This body guides the rising stage of a microscope. In mm: X right from the mid-plane, Y forward from the frame's upright seat, Z up from the focus axis.

- Frame: M4 threads at X ±28.5, Z 15, 41 and 73; 68 free between its cheeks.
- Carriage: tongue 42 wide, back at Y 21.5, rack teeth to Y 16.5, flanges from Y 37 forward.
- Two V rails, 100 long, 3 high, 2.5 deep, centred at Y 29, Z 38, backs at X ±25. Play is taken up from the right, through frame holes at Z 9, 35 and 65.
- Focus sleeve: 13.97 diameter along X at Y 13, Z 0; shoulder at X -33.5; keyed from below at X 28.
- Stop plate on top at Z 89, screws at X ±28.5, Y 14.
- Loads: 10 N, 97 in front of the rails; 584/4 = 146 N vertically at either stop.
- 5 to 40 °C; 4,000 a year.

Play is the main danger: 0.01 mm over the 100 mm rails moves a specimen 97 mm away by about 10 µm. Both rails therefore sit in one rigid body.

Every lengthwise feature has a constant section, so the block is sawn 102 mm long from a 6063-T6 extruded channel, then grooved and anodised. The channel is 45 mm wide. Its 5 mm web clears the sleeve by 1 mm, and the 11 mm side walls carry the sleeve in 14 mm bores.

The rail grooves are 3.05 mm high and open at both ends. The right one is 0.2 mm deeper, so its rail can lie loose while three M2.5 screws press it onto the balls. These screws cross the direction of the M4 holes, so they sit 6 to 8 mm below them.

Counterbores 4.2 mm deep sink the M4 heads, because the carriage's flanges pass 0.5 mm in front. M3 threads in the top hold the stop plate, and an M4 thread from below takes the sleeve's key screw.

The model, in OpenSCAD:

```openscad
// Focus block. X is as in the brief, but Y runs backward, with the frame's seat at 126, and Z has the focus axis at 67:
// the brief's Y is 126 - y and its Z is z - 67.

$fn = 96;
eps = 0.5;

SEAT_Y = 126;
FOCUS_Y = 113;
FOCUS_Z = 67;
SLEEVE_LOCK = 28;
BLOCK_HALF = 33.5;
BLOCK_Y = 89.5;
BLOCK_Z = [54, 156];
BLOCK_SCREWS = [for (z = [82, 108, 140], s = [-1, 1]) [s * 28.5, z]];
COVER_SCREWS = [[-28.5, 112], [28.5, 112]];
CARRIAGE_HALF = 21;
GUIDE_Y = 97;
RAIL_W = 2.5;
RAIL_H = 3;
RAIL_GAP = 1.5;
GROOVE_W = RAIL_W;
GROOVE_H = RAIL_H + 0.05;
RAIL_SLACK = 0.2;
PRELOAD_WALL = 4.2;
PRELOAD_Z = [76, 102, 132];

PITCH = [[2.5, 0.45], [3, 0.5], [4, 0.7]];

BLOCK_GROOVE = CARRIAGE_HALF + RAIL_GAP + GROOVE_W;
BLOCK_H = BLOCK_Z[1] - BLOCK_Z[0];

// A drilled hole along +z from the origin, with a conical end; a pitch adds the core below a thread.
module drill(d, depth, pitch = 0) {
    r = d / 2;
    core = (d - pitch) / 2;
    deep = depth + 3 * pitch;
    rotate_extrude()
        polygon([
            [0, -eps],
            [r, -eps],
            [r, depth],
            if (pitch > 0) [core, depth],
            if (pitch > 0) [core, deep],
            [0, deep + 0.6 * core]
        ]);
}

module tap(d, depth) {
    drill(d, depth, lookup(d, PITCH));
}

module block_section() {
    channel = CARRIAGE_HALF + RAIL_GAP;
    difference() {
        polygon([
            [BLOCK_HALF, BLOCK_Y],
            [BLOCK_HALF, SEAT_Y - 3],
            [BLOCK_HALF - 1.5, SEAT_Y],
            [-BLOCK_HALF + 1.5, SEAT_Y],
            [-BLOCK_HALF, SEAT_Y - 3],
            [-BLOCK_HALF, BLOCK_Y]
        ]);
        offset(r = 0.5) offset(delta = -0.5)
            translate([-channel, BLOCK_Y - 1])
                square([2 * channel, SEAT_Y - 5 - BLOCK_Y + 1]);
    }
}

module block_holes() {
    for (p = BLOCK_SCREWS)
        translate([p[0], BLOCK_Y, p[1]]) rotate([-90, 0, 0]) {
            drill(4.5, SEAT_Y - BLOCK_Y + 1);
            translate([0, 0, -eps]) cylinder(d = 8, h = 4.2 + eps);
        }
    for (p = COVER_SCREWS)
        translate([p[0], p[1], BLOCK_Z[1]]) rotate([180, 0, 0]) tap(3, 8);
    translate([SLEEVE_LOCK, FOCUS_Y, BLOCK_Z[0]]) tap(4, 8);
}

module block_keyways() {
    for (z = PRELOAD_Z)
        translate([BLOCK_HALF, GUIDE_Y, z]) rotate([0, -90, 0]) drill(3, 4);
}

// Threads for the screws that bear on the loose rail's back.
module block_preload() {
    for (z = PRELOAD_Z)
        translate([BLOCK_GROOVE + PRELOAD_WALL, GUIDE_Y, z])
            rotate([0, -90, 0]) tap(2.5, PRELOAD_WALL + 0.8);
}

module block() {
    difference() {
        translate([0, 0, BLOCK_Z[0]]) linear_extrude(BLOCK_H) block_section();
        translate([-BLOCK_GROOVE, GUIDE_Y - GROOVE_H / 2, BLOCK_Z[0] - eps])
            cube([2 * BLOCK_GROOVE + RAIL_SLACK, GROOVE_H, BLOCK_H + 2 * eps]);
        translate([0, FOCUS_Y, FOCUS_Z]) rotate([0, -90, 0])
            cylinder(d = 14, h = 80, center = true);
        block_holes();
        block_keyways();
        block_preload();
    }
}

block();
```
